Please design the rear end shield of a sealed servo motor. It closes the housing, guides the rear bearing and carries the encoder. Take the housing's rear face as zero, positive to the rear.

- Housing: 118 bore, M5 threads at 31 across and 58 up or down. Outside it is 130 square with flats 82 wide; each corner is cut back to a slant between the points 50 across, 41 up and 41 across, 50 up. The shield follows this outline.
- Bearing: 47 x 14, from -6 to 8. Its outer ring must slide, pushed forward by a wave washer that works in 1.5 mm of room with about 90 N. Radial load 217 N.
- Shaft: a 14 mm neck passes on to the encoder.
- Encoder: seat at 13, pilot 21.9 across, two M3 screws on a 58 circle, level with the axis, and ears that reach 32.5 from the axis.
- Encoder cover: seat at 13, bore 74, M4 screws on a 92 circle at 45 degrees.

Winding leads come as near as -7. Both joints must keep out oil mist (IP65), yet open for service. Yearly need: 20,000.

The shield centres three things on one axis: housing, bearing and encoder. I die-cast it in A380 and turn those seats, because the ribs and bosses between them come free from the die at this volume.

The bearing's bore is 47.02, so the ring slides. It ends at 9.5, which gives the wave washer its 1.5 mm and leaves a 3.5 mm wall behind. A 22 mm centre bore lets the neck through and takes the encoder's pilot.

A 3 mm web with eight ribs spans the rest. Bosses on it hold the M3 and M4 threads, drilled blind so that no screw hole opens into the winding's room.

Each spigot has a groove for a 2 mm O-ring. The rear one is bored to 66, which leaves 0.5 mm beyond the encoder's ears. Pockets from the back lighten the rim and stop 3.5 mm above the housing's seat. Two notches in that seat, 8 mm wide, take a lever, since the O-ring holds the shield fast.

The part in build123d (millimetres):

```python
"""Rear shield."""

from math import atan2, cos, degrees, hypot, radians, sin, tan
from build123d import *

FRAME = 130
HALF = FRAME / 2
SHIELD_AT = 133
COVER_AT = 146
FLAT, ROOT, BODY_R = 41, 50, 1.5  # half a flat, where the slanted root of a corner recess ends, edge radius
BODY_SCREW = (31, 58)
STOCK = 0.5  # on the machined faces of the die castings
DRAFT, CORE_DRAFT, BAY_DRAFT = 1.5, 3, 2.5
CAST_R, FLOOR_R, WEB_T, RIB, RIBS, BOSS_D = 1.5, 1, 3, 2.5, 8, 7.5
RIM_WALL, ROOM_WALL, SCREW_LAND = 2.5, 2, 7.2  # round the pockets that core out the rim
CORED_UNDER = 0.3  # a cored hole's mouth, under the size that it is cut to
LEAD_IN = 0.6
SPIGOT_L, SPIGOT_PLAY = 6, 0.04
GROOVE_W = 2.7
GROOVE_DEEP = 1.5
GROOVE_LAND = 1.5
CLEAR = {3: 3.4, 4: 4.5, 5: 5.5}
PRY_W, PRY_H, PRY_DEEP = 8, 1.5, 3  # two notches in the housing's seat, to lever the shield off
REAR_REGISTER = 118
SHIELD_T, SHIELD_WALL = COVER_AT - SHIELD_AT, 3.5
REAR_HUB_D, REAR_ROOM_D, REAR_RIB_AT = 54, 112, -1
REAR_SINK_D, REAR_SINK = 10, 2
CENTRE_BORE = 22
COVER_REGISTER, COVER_SPIGOT_BORE = 74, 66
COVER_CIRCLE = 92
COVER_DRILL = 9
ENCODER_CIRCLE = 58
ENCODER_DRILL = 7
REAR_BEARING = (20, 47, 14, 28.6)
FLOAT = 0.02


def turn(point, angle):
    """A point turned about the origin; a corner radius goes with it."""
    x, y, a = point[0], point[1], radians(angle)
    return (x * cos(a) - y * sin(a), x * sin(a) + y * cos(a), *point[2:])


def four(*points):
    return [turn(p, 90 * k) for k in range(4) for p in points]


def mirrored(x, y):
    return [(x, y), (-x, y), (-x, -y), (x, -y)]


def circle_of(d, count, start=0):
    return [turn((d / 2, 0), start + 360 * k / count) for k in range(count)]


def lean(height, angle):
    return height * tan(radians(angle))


def outline(corners, plane=Plane.XY):
    """A closed outline through (x, y) or (x, y, corner radius)."""
    with BuildSketch(plane) as sketch:
        Polygon(*[c[:2] for c in corners], align=None)
        for x, y, radius in (c for c in corners if len(c) > 2):
            fillet(sketch.vertices().sort_by_distance((x, y, 0))[0], radius)
    return sketch.sketch


def section(corners):
    """Half of a round piece, as (radius, z)."""
    return outline(corners, Plane.XZ)


def band(d0, d1, z0, z1):
    return section([(d0 / 2, z0), (d1 / 2, z0), (d1 / 2, z1), (d0 / 2, z1)])


def discs(points, d, plane):
    with BuildSketch(plane) as sketch:
        with Locations(*points):
            Circle(d / 2)
    return sketch.sketch


def level(z):
    return Plane.XY.offset(z)


def drilled(d, depth, plane, points):
    """Blind holes into a face, each with its drill point."""
    with BuildPart() as hole:
        revolve(section([(0, 0), (d / 2, 0), (d / 2, -depth), (0, -depth - 0.18 * d)]), Axis.Z)
    return [plane * Pos(*p) * hole.part for p in points]


def bays(inner_d, outer_d, rib_angles, mouth, floor, bosses=()):
    """The cores of the pockets between a casting's ribs, from their mouth to their floor. Bosses stand on ribs, or at the hub."""
    deep, narrows = floor - mouth, lean(abs(floor - mouth), BAY_DRAFT)
    with BuildPart() as cores:
        revolve(section([(inner_d / 2, mouth), (outer_d / 2, mouth), (outer_d / 2 - narrows, floor), (inner_d / 2 + narrows, floor)]), Axis.Z)
        for angle in rib_angles:
            rib = [(-RIB / 2, mouth), (RIB / 2, mouth), (RIB / 2 + narrows, floor), (-RIB / 2 - narrows, floor)]
            extrude(outline(rib, Plane.YZ.rotated((0, 0, angle))), amount=outer_d, both=True, mode=Mode.SUBTRACT)
        for point in bosses:
            with Locations(Location(point, degrees(atan2(point[1], point[0])))):
                add(revolve(section([(0, mouth), (BOSS_D / 2, mouth), (BOSS_D / 2 + narrows, floor), (0, floor)]), Axis.Z, mode=Mode.PRIVATE), mode=Mode.SUBTRACT)
        fillet(cores.edges().filter_by(lambda e: e.bounding_box().size.Z > abs(deep) / 2), CAST_R)
        fillet(cores.edges().filter_by_position(Axis.Z, floor - 0.01, floor + 0.01), FLOOR_R)
    return cores.part


def rim_cores(quarter, room_d, mouth, floor):
    """The cores of the pockets in a rim, outside the room for the winding. quarter: their outer edge, from the x axis round to the y axis."""
    half = [*quarter, *[(-x, y) for x, y in quarter[::-1]]]
    inner, deep = room_d / 2 + ROOM_WALL, floor - mouth
    with BuildPart() as cores:
        extrude(outline([*half, *[(-x, -y) for x, y in half]], level(mouth)), amount=deep, taper=BAY_DRAFT)
        revolve(section([(0, mouth), (inner, mouth), (inner + lean(abs(deep), BAY_DRAFT), floor), (0, floor)]), Axis.Z, mode=Mode.SUBTRACT)
        fillet(cores.edges().filter_by(lambda e: e.bounding_box().size.Z > abs(deep) / 2), FLOOR_R)
        fillet(cores.edges().filter_by_position(Axis.Z, floor - 0.01, floor + 0.01), 0.8)
    return cores.part


def core_pins(points, d, root, tip):
    """Tapered pins that cast holes a little under their size."""
    with BuildPart() as pins:
        extrude(discs(points, d - CORED_UNDER, level(root)), amount=tip - root, taper=BAY_DRAFT)
    return pins.part


def pry_notches(rim):
    """The steel that casts two opposite notches into the rim of a seat."""
    with BuildPart() as notches:
        with BuildSketch(level(PRY_H)):
            with Locations((rim, 0), (-rim, 0)):
                RectangleRounded(2 * PRY_DEEP, PRY_W, 1)
        extrude(amount=-STOCK - PRY_H, taper=-CORE_DRAFT)
    return notches.part


def groove_of(register, end, way):
    """The O-ring groove behind the end of a spigot that points this way along z."""
    return band(register - 2 * GROOVE_DEEP, register + 2, end - way * GROOVE_LAND, end - way * (GROOVE_LAND + GROOVE_W))


def spigot_of(register, end, seat, reach):
    """A spigot's turned contour, from its end face out over its seat."""
    r, way = (register - SPIGOT_PLAY) / 2, 1 if end > seat else -1
    return [(r - LEAD_IN, end), (r, end - way * LEAD_IN), (r, seat), (reach, seat)]


def bore_of(d, mouth, floor, to_d):
    """A seat's bored contour, from its lead-in to its shoulder."""
    way = 1 if floor > mouth else -1
    return [(d / 2 + LEAD_IN, mouth), (d / 2, mouth + way * LEAD_IN), (d / 2, floor), (to_d / 2, floor)]


BODY_OUTLINE = four((HALF, FLAT, BODY_R), (ROOT, FLAT, BODY_R), (FLAT, ROOT, BODY_R), (FLAT, HALF, BODY_R))
BODY_REACH = hypot(HALF, FLAT) + 1
BODY_SCREWS = mirrored(*BODY_SCREW)
COVER_SCREWS = circle_of(COVER_CIRCLE, 4, 45)
ENCODER_SCREWS = circle_of(ENCODER_CIRCLE, 2)
RIB_ANGLES = [360 * k / RIBS for k in range(RIBS // 2)]
RIM_EDGE, SCREW_EDGE = HALF - RIM_WALL, BODY_SCREW[0] - SCREW_LAND
SHIELD_SPIGOT = spigot_of(REAR_REGISTER, -SPIGOT_L, 0, BODY_REACH)
COVER_SPIGOT = spigot_of(COVER_REGISTER, SHIELD_T + SPIGOT_L, SHIELD_T, BODY_REACH)
REAR_SEAT = [*bore_of(REAR_BEARING[1] + FLOAT, -SPIGOT_L, SHIELD_T - SHIELD_WALL, CENTRE_BORE), (CENTRE_BORE / 2, SHIELD_T + 1)]
ENCODER_SEAT = [*bore_of(COVER_SPIGOT_BORE, SHIELD_T + SPIGOT_L, SHIELD_T, CENTRE_BORE + 2 * LEAD_IN), (CENTRE_BORE / 2, SHIELD_T - LEAD_IN)]


def shield_seat_cores():
    """What the die forms from the housing's seat, outside the spigot."""
    return [core_pins(BODY_SCREWS, CLEAR[5], -STOCK, SHIELD_T - REAR_SINK), pry_notches(HALF)]


def shield_rim_cores():
    """From the back: pockets that follow the outline, and stop at the body screws."""
    side, root, under = FLAT - RIM_WALL, ROOT - lean(RIM_WALL, 22.5), BODY_SCREW[1] - SCREW_LAND
    quarter = [(RIM_EDGE, side), (root, side), (side, root), (side, under), (BODY_SCREW[0] + 2, under), (SCREW_EDGE, side), (SCREW_EDGE, RIM_EDGE)]
    return rim_cores(quarter, REAR_ROOM_D, SHIELD_T + STOCK, WEB_T + STOCK)


def shield_casting():
    s = STOCK
    front, back, rear, floor = -SPIGOT_L - s, SHIELD_T + s, SHIELD_T + SPIGOT_L + s, SHIELD_T - SHIELD_WALL
    spigot, ring, hollow = REAR_REGISTER / 2 + s, COVER_REGISTER / 2 + s, COVER_SPIGOT_BORE / 2 - s
    bearing, centre = REAR_BEARING[1] / 2 - s / 2, CENTRE_BORE / 2 - s
    with BuildPart() as sink:
        revolve(section([(0, SHIELD_T - REAR_SINK), (REAR_SINK_D / 2, SHIELD_T - REAR_SINK, 0.5), (REAR_SINK_D / 2 + 0.2, back), (0, back)]), Axis.Z)
    with BuildPart() as casting:
        extrude(outline(BODY_OUTLINE, level(-s)), amount=back + s, taper=DRAFT)
        revolve(section([(0, front), (spigot, front), (spigot + 0.2, -s, 0.5), (spigot + 1, -s), (ring + 2, back), (ring + 0.2, back, FLOOR_R), (ring, rear),
                         (hollow, rear), (hollow - 0.3, back, FLOOR_R), (0, back)]), Axis.Z)
        revolve(section([(0, front), (bearing, front), (bearing - 0.65, floor - s, FLOOR_R), (centre, floor - s), (centre - 0.35, back), (0, back)]), Axis.Z, mode=Mode.SUBTRACT)
        # Ribbed inside, with bosses for the screws of encoder and cover
        add(bays(REAR_HUB_D, REAR_ROOM_D, RIB_ANGLES, front, SHIELD_T - WEB_T, ENCODER_SCREWS + COVER_SCREWS), mode=Mode.SUBTRACT)
        revolve(section([(REAR_HUB_D / 2 - 0.3, front), (REAR_ROOM_D / 2 + 0.3, front), (REAR_ROOM_D / 2, REAR_RIB_AT, FLOOR_R),
                         (REAR_HUB_D / 2, REAR_RIB_AT, FLOOR_R)]), Axis.Z, mode=Mode.SUBTRACT)
        add([*shield_seat_cores(), shield_rim_cores()], mode=Mode.SUBTRACT)
        with Locations(*BODY_SCREWS):
            add(sink.part, mode=Mode.SUBTRACT)
    return casting.part


rear = SHIELD_T + SPIGOT_L
with BuildPart() as shield:
    add(shield_casting())
    revolve(section([(0, -SPIGOT_L), *SHIELD_SPIGOT, (BODY_REACH, -SPIGOT_L - 2), (0, -SPIGOT_L - 2)]), Axis.Z, mode=Mode.SUBTRACT)
    revolve(section([(0, rear), *COVER_SPIGOT, (BODY_REACH, rear + 2), (0, rear + 2)]), Axis.Z, mode=Mode.SUBTRACT)
    revolve(groove_of(REAR_REGISTER, -SPIGOT_L, -1), Axis.Z, mode=Mode.SUBTRACT)
    revolve(groove_of(COVER_REGISTER, rear, 1), Axis.Z, mode=Mode.SUBTRACT)
    for seat in (REAR_SEAT, ENCODER_SEAT):
        revolve(section([(0, seat[0][1]), *seat, (0, seat[-1][1])]), Axis.Z, mode=Mode.SUBTRACT)
    extrude(discs(BODY_SCREWS, CLEAR[5], level(0)), amount=SHIELD_T, mode=Mode.SUBTRACT)
    add(drilled(4, COVER_DRILL, level(SHIELD_T), COVER_SCREWS), mode=Mode.SUBTRACT)
    add(drilled(3, ENCODER_DRILL, level(SHIELD_T), ENCODER_SCREWS), mode=Mode.SUBTRACT)

result = shield.part
```
